Fingers draw a plug-in optical module out of its cage by this grip, past two fibre plugs that stay clear of it. Measured from the centreline, 48.2 mm ahead of the cage's stop and 1 mm under the body, with y rearward, two steel tangs 0.5 mm thick stand at x ±7.75, from z 2.1 to 7.3, with their front ends at y -25 and four Ø1.2 holes each, at y -21.3 and -23.6 and z 3.45 and 5.95. The port face is at y -18.5; plugs and boots need a lane 13.5 mm wide for 35 mm ahead of it, and the fibres leave at z 4.7. Neighbouring modules limit the width to 18.35 mm, and nothing may reach ahead of y -75. It takes a 30 N pull at 0 to 70 °C; 100,000 a year.

A flexible loop gives way when cables push it aside, so I mould it in TPU straight over the tangs. The plastic fills the holes and locks it without glue: four Ø1.2 plugs sheared on two faces offer 9 mm² a side, so 15 N gives 1.7 MPa.

Two rails about 1.9 mm wide and 2.5 high run forward, 13.8 mm apart, outside the plugs. They start at z 8.4 to cover the tangs, then fall to about z 3, so that the end of the loop passes under the fibres. On the slope their 4 mm² section sees under 4 MPa in tension. Bending adds more as the wave straightens, so its stretch needs a test.

The finger pad starts at y -55, 36.5 mm ahead of the port face and clear of the boots. It is 1.1 mm thick and sunk about 1 mm below the rim, which gives the fingertip an edge to pull on. The rails' edges are rounded by 0.35, and draft lets the mould open up and down.

CAD program (CadQuery, mm):

```python
"""Pull tab."""

import cadquery as cq

WIDTH = 18.35
NOSE_TOP = 10.0
DRAFT = 0.6
STRIP = 0.5
CHEEK_X = 7.75  # middle of the strip
TANG_END = -25.0
TANG_Z = (2.1, 7.3)
KEY_D, KEYS = 1.2, [(y, z) for y in (-21.3, -23.6) for z in (3.45, 5.95)]  # holes that key the tab
TAB_W, RAIL_W, RAIL_H, TAB_ROOT, TAB_END, TAB_R, TAB_EDGE = 17.8, 2.0, 2.5, -19.7, -65.4, 4.6, 0.35
WAVE = [(TAB_ROOT, 8.4, 0), (-27, 8.4, 40), (-37.5, 7.5, 15), (-46.5, 2.9, 15), (TAB_END, 3.3, 0)]  # top of a rail
HEEL_Y, HEEL_Z = -26.5, 1.0
PAD_Y, PAD_Z, PAD_R, RIM_R = (-62.3, -55.0), (1.1, 2.2), 2.0, 2.5


def rounded(points):
    """A face through (u, v, corner radius)."""
    corners = [p[:2] for p in points]
    face = cq.Sketch().polygon(corners + corners[:1])
    for u, v, r in points:
        if r:
            face = face.vertices(cq.selectors.NearestToPointSelector((u, v, 0))).fillet(r).reset()
    return face


def prism(width, ys, height, r, draft=0):
    """A block with rounded corners, from z = 0 up, narrowing by its draft."""
    plan = cq.Sketch().rect(width, ys[1] - ys[0]).vertices().fillet(r).reset()
    return cq.Workplane("XY", origin=(0, sum(ys) / 2, 0)).placeSketch(plan).extrude(height, taper=draft)


def make_tangs():
    """The two steel tangs, which sit in the tab."""
    side = rounded([
        (TANG_END, TANG_Z[0], 0.8), (TAB_ROOT + 1, TANG_Z[0], 0),
        (TAB_ROOT + 1, TANG_Z[1], 0), (TANG_END, TANG_Z[1], 0.8)])
    keys = cq.Workplane("YZ").pushPoints(KEYS).circle(KEY_D / 2).extrude(WIDTH)
    tang = cq.Workplane("YZ", origin=(CHEEK_X - STRIP / 2, 0, 0)).placeSketch(side).extrude(STRIP).cut(keys)
    return tang.mirror("YZ", union=True)


def tab_underside():
    """Side view of the tab's lower edge, from its end to its root."""
    rail = [(y, z - RAIL_H, r) for y, z, r in WAVE[:1:-1]]
    return rail + [
        (HEEL_Y, WAVE[1][1] - RAIL_H, 1.2), (HEEL_Y + 0.1, HEEL_Z + 1, 0.6),
        (HEEL_Y + 3.3, HEEL_Z, 4), (TAB_ROOT, HEEL_Z, 1.5)]


def tab_body():
    """The pull tab as the mould shapes it."""
    # rails and rim, with rounded edges
    hollow = prism(TAB_W - 2 * RAIL_W + 0.2, (PAD_Y[0], 0), NOSE_TOP, RIM_R, DRAFT)
    hollow = hollow.rotate((0, 0, NOSE_TOP / 2), (0, 1, NOSE_TOP / 2), 180)  # narrows downwards
    side = cq.Workplane("YZ").placeSketch(rounded(WAVE + tab_underside())).extrude(WIDTH / 2, both=True)
    tab = prism(TAB_W, (TAB_END + 0.01, 0), NOSE_TOP, TAB_R, DRAFT).cut(hollow).intersect(side)

    walls = [
        f for f in tab.faces().vals()
        if abs(f.normalAt().z) < 0.02 and (abs(f.normalAt().x) > 0.1 or f.Center().y < PAD_Y[1])]
    wall_edges = [e for f in walls for e in f.Edges()]
    rims = [e for e in wall_edges if sum(e.isSame(other) for other in wall_edges) == 1]
    tab = tab.newObject(rims).fillet(TAB_EDGE)

    # finger pad
    half, inner = TAB_W / 2 - RAIL_W / 2, TAB_W / 2 - RAIL_W + 0.05
    plan = rounded([
        (-half, PAD_Y[0] - 1, TAB_R), (half, PAD_Y[0] - 1, TAB_R),
        (half, PAD_Y[1] + PAD_R, 0), (-half, PAD_Y[1] + PAD_R, 0)])
    pad = (
        cq.Workplane("XY", origin=(0, 0, PAD_Z[0]))
        .placeSketch(plan)
        .extrude(PAD_Z[1] - PAD_Z[0])
        .cut(prism(2 * inner, (PAD_Y[1], PAD_Y[1] + 3 * PAD_R), NOSE_TOP, PAD_R))
    )
    return tab.union(pad)


result = tab_body().cut(make_tangs())
```
